Four small stands in each machine hold air lifters that raise a finished panel, and every stand has four of these uprights.

Measured from the floor, a 16 mm foot plate of 80 x 80 mm, with a levelling foot in it, ends at 110 mm. The stand's top plate, 4.8 mm thick, begins at 660. Horizontal tubes, 60 mm square, meet the upright on two neighbouring sides, centred at heights 205 and 630.

If a lifter jams, it presses the stand down with 2.2 kN, off centre, so one upright may see about 0.9 kN with the stand's own weight. The lifter's guide rods need the frame to stay square. We use 192 a year.

With 0.9 kN on it, strength isn't the question. A 60 x 60 x 2 mm tube has about 450 mm² of steel, so the stress is 2 MPa.

What counts is a square frame. I match the 60 mm of the horizontal tubes, so each one covers the upright's whole side and is welded all round. The flat there is 52 mm wide between corners of 4 mm radius, so the two side seams have to fill the grooves at those corners. That makes stiff corners without gussets. The wall of 2 mm is enough for those seams and keeps the stand light.

The upright is 550 mm long, from foot plate to top plate, with square ends. The 80 mm foot plate leaves a 10 mm ledge all round for its weld. S235 tube cut on the saw needs nothing more: no holes and no machining. At 192 a year, that keeps the cost down to material and one cut.

The model, in CadQuery:

```python
"""Stand leg, along z. z = 0 is the middle of its length, 385 mm above the floor."""

import cadquery as cq

LEG_Z = 110
STAND_TOP = 660
STAND_TUBE = (60, 60, 2)
section = STAND_TUBE
length = STAND_TOP - LEG_Z

w, h, wall = section
bore = (
    cq.Workplane("XY")
    .box(w - 2 * wall, h - 2 * wall, length)
    .edges("|Z")
    .fillet(wall)
)

result = (
    cq.Workplane("XY")
    .box(w, h, length)
    .edges("|Z")
    .fillet(2 * wall)
    .cut(bore)
)
```
